A brushless motor, 1,500 of them a year, needs a pinion on its 1.5 mm shaft. The shaft has a flat 0.1 mm deep, from 0.95 mm above the motor's face to its end at 4.35 mm. The pinion must drive a wheel with 51 teeth, module 0.3 and shift -0.4, whose axis is 9.15 mm away and whose teeth lie between 3.15 and 4.35 mm. Torque is 25 mN m at stall, and the speed reaches 29,000 rpm without load. The pinion enters with the motor through a 5 mm hole and then turns in a 4.2 mm round room. It runs in grease and must never slip on the shaft.

Ten teeth at module 0.3 match the wheel and its centre distance. So few teeth would be undercut at the root, so they are shifted outward by 0.4. The tip diameter becomes 3.84 mm, 0.18 mm clear in the round room. The root is 2.49 mm, which leaves 0.48 mm of metal over the 1.52 mm bore.

Only the top 1.2 mm meshes, but the pinion is 3.4 mm long and uses the whole flat of the shaft. The flat carries the torque and a retaining compound holds the pinion in place. Even without the flat, the bond would see only about 2 MPa: 25 N mm over 16 mm² at 0.75 mm radius.

It is turned and drilled from stainless 420, broached for the flat, hobbed and hardened to 54 HRC, since its teeth meet more often than any others. A chamfer at the lower end guides it onto the shaft.

The part in CadQuery (millimetres):

```python
"""Motor pinion. Its lower end is z = 0, which lies 0.95 mm above the motor's face.

Names that begin with Z_ are heights above the underside of the case that holds the motor.
"""

from math import acos, cos, pi, radians, sin, sqrt, tan
import cadquery as cq

LEAD_IN = 0.3
MOTOR_SHIFT = 0.4
PRESSURE_ANGLE = 20
BACKLASH = 0.02
MOTOR_PINION = (0.3, 10, MOTOR_SHIFT)  # module, count, shift
FACE_1, FACE_2, FACE_3, OUTPUT_FACE = 1.2, 1.6, 3, 5
END_PLAY, GAP, CLEAR = 0.2, 0.35, 0.2  # of the gears on their pins; above a wheel that can rise by it; elsewhere
NOSE = 0.15
SHAFT_PLAY = 0.1  # end play of the output shaft
Z_DECK = 21.8  # floor of the gear room
Z_WHEEL_1 = Z_DECK + NOSE
Z_WHEEL_1_TOP = Z_WHEEL_1 + FACE_1
Z_WHEEL_2 = Z_WHEEL_1_TOP + GAP
Z_WHEEL_2_TOP = Z_WHEEL_2 + FACE_2
Z_OUTPUT_WHEEL = Z_WHEEL_2_TOP + 2 * NOSE
Z_OUTPUT_WHEEL_TOP = Z_OUTPUT_WHEEL + OUTPUT_FACE
Z_WHEEL_3 = Z_OUTPUT_WHEEL_TOP + SHAFT_PLAY + NOSE
Z_WHEEL_3_TOP = Z_WHEEL_3 + FACE_3
Z_CEILING = Z_WHEEL_3_TOP + NOSE + END_PLAY
CENTRE_PIN_LENGTH = 17.8
PIN_DEEP = 2.8
Z_CENTRE_PIN = Z_CEILING + PIN_DEEP - CENTRE_PIN_LENGTH
Z_MOTOR_FACE = Z_CENTRE_PIN - CLEAR
PILOT_HIGH = 0.6
MOTOR_SHAFT_D, MOTOR_FLAT, MOTOR_PINION_PLAY = 1.5, 0.1, 0.02  # the pinion is bonded on the shaft's flat
Z_MOTOR_PINION = Z_MOTOR_FACE + PILOT_HIGH + GAP
MOTOR_PINION_FACE = Z_WHEEL_1_TOP - Z_MOTOR_PINION


def polar(r, angle):
    return r * cos(angle), r * sin(angle)


def tip_d(teeth):
    module, count, shift = teeth
    return module * (count + 2 + 2 * shift)


def root_d(teeth):
    module, count, shift = teeth
    return module * (count - 2.5 + 2 * shift)


def half_tooth(teeth, r):
    """Half the angle that an involute tooth covers at radius r."""
    module, count, shift = teeth
    pressure, pitch_r = radians(PRESSURE_ANGLE), module * count / 2
    thick = module * (pi / 2 + 2 * shift * tan(pressure)) - BACKLASH
    roll = acos(min(pitch_r * cos(pressure) / r, 1))
    return thick / (2 * pitch_r) + (tan(pressure) - pressure) - (tan(roll) - roll)


def gear_outline(teeth):
    """Involute teeth, the first along +x."""
    module, count, _ = teeth
    root, tip = root_d(teeth) / 2, tip_d(teeth) / 2
    foot = module * count / 2 * cos(radians(PRESSURE_ANGLE))
    radii = [foot + (tip - foot) * (k / 4) ** 1.5 for k in range(5)]
    step, wide, narrow = 2 * pi / count, half_tooth(teeth, foot), half_tooth(teeth, tip)
    outline = cq.Workplane("XY").moveTo(*polar(root, -wide))
    for k in range(count):
        mid = k * step
        rising = [polar(r, mid - half_tooth(teeth, r)) for r in radii]
        falling = [polar(r, mid + half_tooth(teeth, r)) for r in reversed(radii)]
        outline = (
            outline.lineTo(*rising[0])
            .spline(rising[1:], includeCurrent=True)
            .threePointArc(polar(tip, mid), polar(tip, mid + narrow))
            .spline(falling[1:], includeCurrent=True)
            .lineTo(*polar(root, mid + wide))
            .threePointArc(polar(root, mid + step / 2), polar(root, mid + step - wide))
        )
    return outline.close()


def motor_shaft_plan(play=0):
    """The end of the motor's shaft, with its flat."""
    r = (MOTOR_SHAFT_D + play) / 2
    x = r - MOTOR_FLAT
    y = sqrt(r**2 - x**2)
    return cq.Workplane("XY").moveTo(x, y).threePointArc((-r, 0), (x, -y)).close()


bore_r = MOTOR_SHAFT_D / 2 - MOTOR_FLAT
lead_in = (
    cq.Workplane("XZ")
    .polyline([(0, 0), (bore_r + LEAD_IN, 0), (bore_r, LEAD_IN), (0, LEAD_IN)])
    .close()
    .revolve(360, (0, 0), (0, 1))
)

result = (
    gear_outline(MOTOR_PINION)
    .extrude(MOTOR_PINION_FACE)
    .cut(motor_shaft_plan(MOTOR_PINION_PLAY).extrude(MOTOR_PINION_FACE))
    .cut(lead_in)
)
```
